At each end of the cart's deck a folded sheet cover has to be fixed so that it can be removed. Design the backing that ties it to the last deck tube.

Heights run from the tube's underside, widths from the centreline.
- The tube is 30 mm high. Your part sits on its outer face.
- The cover is 2 mm sheet. Its top lip has its lower side at 84 mm, with a 2 mm inside bend.
- Six M4 screws, 6 mm long under the head, enter from outside at 0 and ±87.5, at heights 18 and 76.

The rear cover carries a safety bumper at height 47. Backing into something at 0.3 m/s pushes it with about 350 N. It is an outdoor machine that gets washed. Quantity: 100 a year.

The upper screws sit 46 mm above the tube, so the backing must stand up from it and stay stiff. A flat S235 plate does that without a fold.

Through 2 mm of sheet, the screws reach 4 mm into the plate. I make it 5 mm thick, so the lower row holds in full thread and still stops short of the tube behind. Even if the upper row took all 350 N, the plate would see 16 N m at the tube's top edge. Over 200 × 5 mm that is 19 MPa.

It is 200 mm wide, which leaves 12.5 mm beside the outer screws. It runs from 6 mm, leaving a ledge on the tube for the weld, to 81.5 mm, which keeps it clear of the cover's bend. The laser cuts the outline, and the six holes are drilled and tapped.

The part in OpenSCAD (millimetres):

```openscad
// Rail plate.

$fn = 96;

eps = 0.01;
END_RAIL_H = 86;
RAIL_SCREWS = [for (x = [-87.5, 0, 87.5], z = [18, 76]) [x, z]];
RAIL_PLATE_T = 5;


module holes(d, points, z0, z1) {
    for (p = points)
        translate([p[0], p[1], z0 - eps])
            cylinder(d = d, h = z1 - z0 + 2 * eps);
}

module oblong(x0, x1, y0, y1, r = 2) {
    translate([x0 + r, y0 + r])
        offset(r = r)
            square([x1 - x0 - 2 * r, y1 - y0 - 2 * r]);
}


difference() {
    linear_extrude(RAIL_PLATE_T)
        oblong(-100, 100, 6, END_RAIL_H - 4.5, 3);
    holes(4, RAIL_SCREWS, 0, RAIL_PLATE_T);
}
```
